An annular combustor in a turboshaft engine burns kerosene inside a cooled liner. We need the liner's outer wall, 24 a year. Positions run aft from the front flange of the combustor casing; angles run from the top over the near side.

- It lets combustion air in from outside, and gas leaves at about 840 °C. The casing, not this wall, holds the 7.3 bar.
- In front it sits on a dome 236 mm across, from −10 to 2 mm.
- Sixteen fuel nozzle stems, 9 mm thick, cross it at −18 mm, from 11.25° in steps of 22.5°. They also locate it.
- Two igniters, 9 mm thick, cross it at 55 mm, at 70° and 290°.
- Its rear end slips into a 238.8 mm bore that starts at 133 mm and ends in a shoulder at 141 mm.
- Keep it within 258 mm diameter.

This wall stands beside the flame, so it needs a hot-strength alloy and its own cooling. I use 1.2 mm sheet of nickel alloy 625, laser-cut with its holes, then rolled to a 236 mm bore and welded along the seam.

Four rows of 64 holes, 2.5 mm wide, let in the air that cools the inside of the wall. Thirty-two 7 mm holes feed the flame. Behind them, sixteen of 12 mm and sixteen of 14 mm cool the gas for the turbine.

The 2.5 mm holes point straight at the shaft, so on their own their jets would shoot into the flame and leave the wall bare. Each of the four rows therefore has a ring of 0.8 mm alloy 625 inside, welded on by a 3 mm foot just ahead of the holes, with a lip that stands 2.5 mm off the wall, ends 5 mm behind the holes' centres and is open aft. The lip turns the air along the wall. The first foot starts at 3.5 mm, 1.5 mm behind the dome, and the third at 61.5 mm, 0.5 mm behind the igniter holes.

The stems pass 9.3 mm holes and fix the liner lengthwise. It starts at −30 mm, which leaves 7 mm of metal ahead of these holes. From there it must grow aft: 157 × 15e-6 × 600 = 1.4 mm if it runs 600 °C hotter than the casing. It therefore ends at 139 mm, 6 mm inside the bore and 2 mm short of the shoulder. The igniter holes are 12 mm, because the wall moves up to 0.7 mm there.

The part in CadQuery (millimetres):

```python
"""Outer liner."""

import cadquery as cq

X_DIFFUSER = 630
X_COMBUSTOR = 840
DIFFUSER_LENGTH = X_COMBUSTOR - X_DIFFUSER
NOZZLES = 16
NOZZLE_X = 192
NOZZLE_CLOCKS = [(k + 0.5) * 360 / NOZZLES for k in range(NOZZLES)]
LINER_OUTER_R = 118
LINER_SHEET = 1.2
LINER_FRONT = -30
LINER_END = 139
LINER_HOLES = ((22, 7, 32), (82, 12, 16), (112, 14, 16))  # x, diameter, number
FILM_XS, FILM_D, FILM_HOLES = (8, 36, 66, 97), 2.5, 64  # cooling holes: x of each row, diameter, number in a row
# Ring inside each row, which turns the air aft: sheet, gap to the wall, ends of the foot and end of the lip from the holes' centres
RING_SHEET, RING_GAP, RING_FOOT, RING_LIP = 0.8, 2.5, (-4.5, -1.5), 5
IGNITER_X = 55
IGNITER_CLOCKS = (70, 290)


def radial(x, r, clock):
    """A place whose Z points away from the shaft."""
    return cq.Location((0, 0, 0), (1, 0, 0), clock) * cq.Location((x, 0, r))


def clocks(number, first=0):
    return [first + k * 360 / number for k in range(number)]


OUTER_LINER_ROWS = [(x, d, clocks(number, 180 / number)) for x, d, number in (*LINER_HOLES, *((x, FILM_D, FILM_HOLES) for x in FILM_XS))]
OUTER_LINER_ROWS += [(NOZZLE_X - DIFFUSER_LENGTH, 9.3, NOZZLE_CLOCKS), (IGNITER_X, 12, IGNITER_CLOCKS)]
r = LINER_OUTER_R

liner = (
    cq.Workplane("YZ", origin=(LINER_FRONT, 0, 0))
    .circle(r + LINER_SHEET)
    .circle(r)
    .extrude(LINER_END - LINER_FRONT)
)

# The feet are sunk into the wall, as their welds make them one with it
for x in FILM_XS:
    x0, x1, x2 = x + RING_FOOT[0], x + RING_FOOT[1], x + RING_LIP
    foot_r, lip_r = r - RING_SHEET, r - RING_GAP
    section = [(x0, foot_r), (x0, r + LINER_SHEET / 2), (x1, r + LINER_SHEET / 2), (x1, lip_r), (x2, lip_r),
               (x2, lip_r - RING_SHEET), (x1 - RING_SHEET, lip_r - RING_SHEET), (x1 - RING_SHEET, foot_r)]
    liner = liner.union(cq.Workplane("XY").polyline(section).close().revolve(360, (0, 0, 0), (1, 0, 0)))

bores = []
for x, d, angles in OUTER_LINER_ROWS:
    hole = cq.Workplane("XY").circle(d / 2).extrude(-4).val()
    bores += [hole.moved(radial(x, r + 2, a)) for a in angles]

result = liner.cut(cq.Workplane(obj=cq.Compound.makeCompound(bores)))
```
